The upper shell of a steering servo closes the gear room and bolts the servo to a chassis plate. Heights z are above the servo's base; x runs across, y along from the case's middle.

- Meets a 19.8 x 40.1 mm rim at z 27.0, with a Ø1.54 locating seat at (8.35, 15.3) and a slot at (-8.35, -15.3), both 2.5 deep. Tongues 0.45 thick stand 0.7 above the rim, 26 long at the sides and 9 at the ends, 18.3 x 38.6 over their outer faces.
- Rests on the plate at z 27.4; four Ø4.4 mounts on 48.5 x 10.
- Output axis y 10.2: bearing Ø10, z 35.5 to 38.5, 156 N sideways; a Ø6 shaft passes out. Its Ø17.3 wheel reaches z 32.4.
- A dog on that wheel, 2 wide, 4.9 to 7.3 from the axis and up to z 34.9, must stop 90° either side of +y, at 240 N.
- Pin bushes Ø3.5 at y -0.8 and Ø3.0 at y -9.8, z 35.4 to 37.0.
- Below the bushes turn two Ø14.8 wheels: at y -0.8 from z 33.0 to 35.2, and at y -9.8 up to z 27.65, with a Ø10.6 hub up to z 32.4.
- Four 2 mm thread-forming screws from below, 15.6 x 35.8 apart, tips at z 31.5.
- Carries a 15.9 x 9.7 mm label, 0.15 thick, on top.
- Dusty, -10 to 50 °C; 30,000 a year.

The seats of bearing and bushes, the stops and the mounting ears have to sit true to one another, so they come out of one mould, in PBT-GF30. Two pegs, 1.5 mm thick, drop into the round seat and the slot and set the cover to the shell below.

The bearing presses into a 9.98 mm seat under a stepped boss. The 6.2 mm shaft hole leaves 0.1 mm all round against dust. Round the output wheel the room is opened to 8.95 mm radius, which clears the teeth by 0.3 mm and still leaves a 1.0 mm wall.

Each stop lug meets the dog on about 3 mm², so 240 N presses with 80 MPa. A buttress 4.2 mm long backs each lug.

The ears are 2.3 mm thick with a bevel and a gusset at the root, and their holes open outward through 2.6 mm slots. The screws form their thread in 1.7 mm pilots, over about 4 mm.

The model, in build123d:

```python
"""Top cover."""

import math
from collections import namedtuple
from functools import cache
from build123d import *

DRAFT, RIB_DRAFT = 0.5, 1.0
WALL = 1.3
UPPER_SEAM = 27.0
COVER_W, COVER_L, COVER_R = 20.0, 40.3, 1.2  # at the upper seam
SCREW_PITCH_X, SCREW_PITCH_Y = 15.6, 35.8
SCREW_CLEAR_D = 2.3
SCREW_PILOT_D = 1.7
SCREW_PILOT_TOPS = (33.1, 34.4)
COLUMN_R = 2.0
INSIDE_CORNER_R = 0.6
TONGUE_T = 0.45
TONGUE_PLAY = 0.05
TONGUE_SIDE_L, TONGUE_END_L, TONGUE_END_PLAY, REBATE_H = 26.0, 9.0, 0.12, 0.85
PEG_X, PEG_Y, PEG_D, PEG_L = 8.35, 15.3, 1.5, 2.2  # two pegs set the top cover to the shell below, before the pins meet their bushes
PEG_ROOT_R = 1.1
BURY = 0.3  # how far a rib runs into its wall, or a cut into the open
LEAD_IN = 0.3  # chamfer of bores, seats and pegs
ROOF_Z, ROOF_EDGE_R = 36.9, 0.5
ROOF_T = 1.2
SHOULDER_Z, KNEE_Y, KNEE_R = 34.3, -5.5, 40.0
BACK_BEVEL_Y, BACK_Z = 17.9, 34.9
Section = namedtuple("Section", "z width y0 y1 corner_r")
PANEL, PANEL_NOTCH_R = Section(37.2, 17.8, 1.2, 17.6, 0.3), 3.7
PLATFORM_FOOT, PLATFORM, PLATFORM_EDGE_R = Section(34.6, 18.8, -15.4, -0.1, 1.0), Section(38.1, 17.9, -12.4, -0.4, 0.5), 0.25
PLATFORM_HOLLOW = Section(33.4, 16.5, -14.9, -1.4, 0.6), Section(36.7, 15.7, -12.2, -1.6, 0.6)
RECESS_W, RECESS_L, RECESS_Y, RECESS_DEPTH = 16.4, 10.2, -6.5, 0.2
LABEL_R = 0.5
TAB_R, TAB_Z, STEP_TAPER = 2.6, 38.4, 0.1
BOSS_FOOT_D, BOSS_TOP_D, BOSS_Z, BOSS_EDGE_R = 14.4, 11.6, 39.3, 0.4
STEP_D, STEP_Z, STEP_EDGE_R, SHAFT_HOLE_D = 10.1, 39.6, 0.15, 6.2
EAR_Z, EAR_T, EAR_W, EAR_SPAN, EAR_CORNER_R, EAR_ROOT = 27.4, 2.3, 18.0, 54.4, 0.3, 0.4
EAR_HOLE_D, EAR_SLOT_W, EAR_PITCH_X, EAR_PITCH_Y = 4.4, 2.6, 10.0, 48.5  # the standard servo's hole pattern
GUSSET_T, GUSSET_H, GUSSET_L = 1.2, 0.9, 6.8
PIN_BOSS_Z, BOSS_TAPER = 35.5, 0.05
RING_SHOULDER_W, RING_CLEAR = 0.6, 0.15
WHEEL_ROOM_R = 8.95
LUG_X, LUG_Z, LUG_T, BUTTRESS_W, BUTTRESS_L = 5.4, 32.9, 1.2, 1.8, 4.2
Gear = namedtuple("Gear", "module teeth shift backlash z0 z1")
SHIFT = 0.35
BACKLASH, CLOSE_BACKLASH = 0.03, 0.015  # off each tooth; with the play of pins and bearings the horn rocks 0.8 degrees
PINION_1 = Gear(0.3, 12, SHIFT, BACKLASH, 24.6, 28.15)
WHEEL_2 = Gear(0.3, 48, -SHIFT, BACKLASH, 26.35, 27.65)
PINION_3 = Gear(0.4, 13, SHIFT, CLOSE_BACKLASH, 28.25, 35.35)
OUTPUT_WHEEL = Gear(0.4, 42, -SHIFT, CLOSE_BACKLASH, 28.4, 32.4)


def centres(pinion, wheel):
    return pinion.module * (pinion.teeth + wheel.teeth) / 2


OUTPUT_Y = 10.2
CENTRE_Y = OUTPUT_Y - centres(PINION_3, OUTPUT_WHEEL)
FAR_Y = CENTRE_Y - centres(PINION_1, WHEEL_2)
LOWER_BUSH_Z, UPPER_BUSH_Z = 22.95, 35.4
BUSH_L, BUSH_PRESS = 1.6, 0.03  # the bushes are knurled, and drawn plain
Pin = namedtuple("Pin", "d length z0")
CENTRE_PIN = Pin(2.0, 13.8, LOWER_BUSH_Z)  # 250 N from the last two meshes bend it with 600 MPa at stall
FAR_PIN = Pin(1.5, 9.0, 27.7)
BUSH_PLAY = 0.01
Bush = namedtuple("Bush", "bore d boss_r")
CENTRE_BUSH = Bush(CENTRE_PIN.d + BUSH_PLAY, 3.5, 2.75)
FAR_BUSH = Bush(FAR_PIN.d + BUSH_PLAY, 3.0, 2.45)
DOG_W = 2.0
Bearing = namedtuple("Bearing", "bore outside width z0")
UPPER_BEARING = Bearing(6.0, 10.0, 3.0, 35.5)  # MR106ZZ
RING_PRESS = 0.02
UP = (Align.CENTER, Align.CENTER, Align.MIN)
DOWN = (Align.CENTER, Align.CENTER, Align.MAX)


def level(z):
    return Plane.XY.offset(z)


def lean(height, angle=DRAFT):
    """How far a drafted face moves over a height."""
    return height * math.tan(math.radians(angle))


def drafted(sketch, height, angle=DRAFT, end_r=0.0):
    """A level sketch extruded up or down, narrowing as it goes; end_r rounds the edges of its far end."""
    solids = []
    for face in sketch.faces():
        way = (0, 0, math.copysign(1, height))
        with BuildPart() as prism:
            extrude(face, amount=abs(height), dir=way)
            sides = [side for side in prism.faces() if abs(side.normal_at().Z) < 0.5]
            draft(sides, Plane(face.center(), z_dir=way), angle)
            if end_r:
                fillet(prism.faces().sort_by(Axis((0, 0, 0), way))[-1].edges(), end_r)
        solids.append(prism.part)
    return solids


def peg_places():
    return Locations((PEG_X, PEG_Y, UPPER_SEAM), (-PEG_X, -PEG_Y, UPPER_SEAM))


def corners(radius, pitch_x=SCREW_PITCH_X, pitch_y=SCREW_PITCH_Y, reach=4.0):
    """A round about each screw, carried out past the corner of the case."""
    with BuildSketch() as rounds:
        with GridLocations(pitch_x + reach, pitch_y + reach, 2, 2):
            RectangleRounded(reach + 2 * radius, reach + 2 * radius, radius)
    return rounds.sketch


def section_outline(section):
    with BuildSketch(level(section.z)) as outline:
        with Locations((0, (section.y0 + section.y1) / 2)):
            RectangleRounded(section.width, section.y1 - section.y0, section.corner_r)
    return outline.sketch


def room_outline(z, width, length, column_r=COLUMN_R):
    """The inside of a shell, with a screw column in each corner."""
    with BuildSketch(level(z)) as room:
        Rectangle(width, length)
        add(corners(column_r), mode=Mode.SUBTRACT)
        fillet([v for v in room.vertices() if abs(v.X) > width / 2 - 0.01 or abs(v.Y) > length / 2 - 0.01], INSIDE_CORNER_R)
    return room.sketch


def tongues(z, width, length, ends=(-1, 1), rebates=False):
    """Straight tongues on the inner half of a rim, or the rebates that take them."""
    play, end_play, run_in = (TONGUE_PLAY, TONGUE_END_PLAY, BURY) if rebates else (0, 0, 0)
    reach = TONGUE_T + play + run_in
    with BuildSketch(level(z)) as rim:
        with GridLocations(width + 2 * (TONGUE_T + play) - reach, 0, 2, 1):
            Rectangle(reach, TONGUE_SIDE_L + 2 * end_play)
        with Locations(*((0, end * (length / 2 + TONGUE_T + play - reach / 2)) for end in ends)):
            Rectangle(TONGUE_END_L + 2 * end_play, reach)
    return rim.sketch


def roof_profile(inset=0.0):
    """The top cover from the side: level at the shaft, bevelled behind it, and falling to the far shoulder."""
    end = COVER_L / 2
    with BuildSketch(Plane.YZ) as side:
        Polygon((-end - 1, UPPER_SEAM - 2), (end + 1, UPPER_SEAM - 2),
                (end + 1, BACK_Z - (ROOF_Z - BACK_Z) / (end - BACK_BEVEL_Y)), (BACK_BEVEL_Y, ROOF_Z), (KNEE_Y, ROOF_Z),
                (-end - 1, SHOULDER_Z - (ROOF_Z - SHOULDER_Z) / (end + KNEE_Y)), align=None)
        fillet(side.vertices().sort_by_distance((KNEE_Y, ROOF_Z, 0))[0], KNEE_R)
        if inset:
            offset(amount=-inset, kind=Kind.INTERSECTION)
    return side.sketch


def half_section(points):
    with BuildSketch(Plane.XZ) as section:
        Polygon(*points, align=None)
    return section.sketch


@cache
def top_room():
    """The gear room under the top cover"""
    with BuildPart() as room:
        add(drafted(room_outline(UPPER_SEAM, COVER_W - 2 * WALL, COVER_L - 2 * WALL), ROOF_Z - UPPER_SEAM))
        with peg_places():
            Cone(PEG_ROOT_R, PEG_ROOT_R + lean(ROOF_Z - UPPER_SEAM), ROOF_Z - UPPER_SEAM, align=UP, mode=Mode.SUBTRACT)
        with Locations((0, OUTPUT_Y, UPPER_SEAM)):
            Cone(WHEEL_ROOM_R + lean(LUG_Z - UPPER_SEAM), WHEEL_ROOM_R, LUG_Z - UPPER_SEAM, align=UP)
        extrude(roof_profile(ROOF_T), amount=COVER_W, both=True, mode=Mode.INTERSECT)
        loft([section_outline(section) for section in PLATFORM_HOLLOW])
        extrude(tongues(UPPER_SEAM, COVER_W - 2 * WALL, COVER_L - 2 * WALL, rebates=True), amount=REBATE_H)
    return room.part


@cache
def make_top_cover():
    ear_top, wall_y = EAR_Z + EAR_T, COVER_L / 2
    root_y = wall_y - lean(ROOF_Z - EAR_Z)
    with BuildPart() as cover:
        with BuildSketch(level(EAR_Z), mode=Mode.PRIVATE) as plan:
            RectangleRounded(COVER_W, COVER_L, COVER_R)
        add(drafted(plan.sketch, PLATFORM.z - EAR_Z))
        extrude(roof_profile(), amount=COVER_W, both=True, mode=Mode.INTERSECT)
        walls = [face for face in cover.faces() if 0 < face.normal_at().Z < 0.1]
        fillet([edge for face in walls for edge in face.edges() if edge.bounding_box().min.Z > SHOULDER_Z - 1], ROOF_EDGE_R)
        with BuildSketch(level(UPPER_SEAM)):
            RectangleRounded(COVER_W, COVER_L, COVER_R)
        extrude(amount=EAR_Z - UPPER_SEAM)

        # label platform, the tab over the centre pin, and the recess
        loft([section_outline(PLATFORM_FOOT), section_outline(PLATFORM)])
        fillet(cover.faces().sort_by(Axis.Z)[-1].edges(), PLATFORM_EDGE_R)
        with Locations((0, CENTRE_Y, ROOF_Z)):
            Cone(TAB_R + STEP_TAPER, TAB_R, TAB_Z - ROOF_Z, align=UP)
        with BuildSketch(level(PLATFORM.z - RECESS_DEPTH)):
            with Locations((0, RECESS_Y)):
                RectangleRounded(RECESS_W, RECESS_L, LABEL_R)
        extrude(amount=TAB_Z - PLATFORM.z + RECESS_DEPTH, mode=Mode.SUBTRACT)

        # raised panel and the stepped boss round the shaft
        with BuildSketch(level(ROOF_Z)):
            with Locations((0, (PANEL.y0 + PANEL.y1) / 2)):
                RectangleRounded(PANEL.width, PANEL.y1 - PANEL.y0, PANEL.corner_r)
            with Locations((0, CENTRE_Y)):
                Circle(PANEL_NOTCH_R, mode=Mode.SUBTRACT)
        extrude(amount=PANEL.z - ROOF_Z)
        with BuildSketch(Plane.XZ.offset(-OUTPUT_Y)) as boss:
            Polygon((0, PANEL.z), (BOSS_FOOT_D / 2, PANEL.z), (BOSS_TOP_D / 2, BOSS_Z), (STEP_D / 2 + STEP_TAPER, BOSS_Z),
                    (STEP_D / 2, STEP_Z), (0, STEP_Z), align=None)
            for rim, radius in (((BOSS_TOP_D / 2, BOSS_Z, 0), BOSS_EDGE_R), ((STEP_D / 2, STEP_Z, 0), STEP_EDGE_R)):
                fillet(boss.vertices().sort_by_distance(rim)[0], radius)
        revolve(axis=Axis((0, OUTPUT_Y, 0), (0, 0, 1)))

        # ears, with a bevel at the root and a gusset each
        with BuildSketch(level(EAR_Z), mode=Mode.PRIVATE) as ears:
            RectangleRounded(EAR_W, EAR_SPAN, EAR_CORNER_R)
            with GridLocations(EAR_PITCH_X, EAR_PITCH_Y, 2, 2):
                Circle(EAR_HOLE_D / 2, mode=Mode.SUBTRACT)
            with GridLocations(EAR_PITCH_X, EAR_SPAN, 2, 2):
                Rectangle(EAR_SLOT_W, EAR_SPAN - EAR_PITCH_Y, mode=Mode.SUBTRACT)
        add(drafted(ears.sketch, EAR_T, RIB_DRAFT))
        for reach, rise, width in ((EAR_ROOT, EAR_ROOT, COVER_W - 2 * COVER_R), (GUSSET_L, GUSSET_H, GUSSET_T)):
            with BuildSketch(Plane.YZ):
                Polygon((-wall_y - reach, ear_top), (wall_y + reach, ear_top),
                        (root_y, ear_top + rise), (-root_y, ear_top + rise), align=None)
            extrude(amount=width / 2, both=True)

        # inside: gear room, bosses for the bearing and the bushes, stop lugs with a buttress each, pegs
        add(top_room(), mode=Mode.SUBTRACT)
        for y, bush in ((CENTRE_Y, CENTRE_BUSH), (FAR_Y, FAR_BUSH)):
            seat = (bush.d - BUSH_PRESS) / 2
            with Locations((0, y, PIN_BOSS_Z)):
                Cone(bush.boss_r, bush.boss_r + BOSS_TAPER, ROOF_Z - PIN_BOSS_Z, align=UP)
                Cylinder(seat, UPPER_BUSH_Z + BUSH_L - PIN_BOSS_Z, align=UP, mode=Mode.SUBTRACT)
                Cone(seat + LEAD_IN, seat, LEAD_IN, align=UP, mode=Mode.SUBTRACT)
        with Locations((0, OUTPUT_Y, PIN_BOSS_Z)):
            Cylinder(UPPER_BEARING.outside / 2 + ROOF_T, ROOF_T, align=UP)
        with BuildSketch(level(LUG_Z)):
            stop_y, lug_w = OUTPUT_Y - DOG_W / 2, COVER_W / 2 - WALL / 2 - LUG_X
            with Locations((0, stop_y - LUG_T / 2)), GridLocations(2 * LUG_X + lug_w, 0, 2, 1):
                Rectangle(lug_w, LUG_T)
            with Locations((0, stop_y - BUTTRESS_L / 2)), GridLocations(2 * LUG_X + BUTTRESS_W, 0, 2, 1):
                Rectangle(BUTTRESS_W, BUTTRESS_L)
        extrude(amount=ROOF_Z - ROOF_T / 2 - LUG_Z)
        with Locations((0, OUTPUT_Y, PIN_BOSS_Z)):
            add(bearing_pocket(), mode=Mode.SUBTRACT)
        for end, top in zip((-1, 1), SCREW_PILOT_TOPS):
            with Locations((0, end * SCREW_PITCH_Y / 2, UPPER_SEAM)), GridLocations(SCREW_PITCH_X, 0, 2, 1):
                Cylinder(SCREW_PILOT_D / 2, top - UPPER_SEAM, align=UP, mode=Mode.SUBTRACT)
                Cone(SCREW_CLEAR_D / 2, SCREW_PILOT_D / 2, LEAD_IN, align=UP, mode=Mode.SUBTRACT)
        with peg_places():
            Cylinder(PEG_D / 2, PEG_L, align=DOWN)
        chamfer(cover.edges().group_by(Axis.Z)[0], LEAD_IN)
    return cover.part


def bearing_pocket():
    """The upper bearing's seat with its lead-in, the relief over the inner ring, and the shaft's hole."""
    seat = (UPPER_BEARING.outside - RING_PRESS) / 2
    floor = UPPER_BEARING.z0 + UPPER_BEARING.width - PIN_BOSS_Z
    land, top = seat - RING_SHOULDER_W, STEP_Z - PIN_BOSS_Z
    with BuildPart() as pocket:
        revolve(half_section([(0, 0), (seat + LEAD_IN, 0), (seat, LEAD_IN), (seat, floor), (land, floor),
                              (land - RING_CLEAR, floor + RING_CLEAR), (SHAFT_HOLE_D / 2, floor + RING_CLEAR),
                              (SHAFT_HOLE_D / 2, top), (0, top)]), Axis.Z)
    return pocket.part


result = make_top_cover()
```
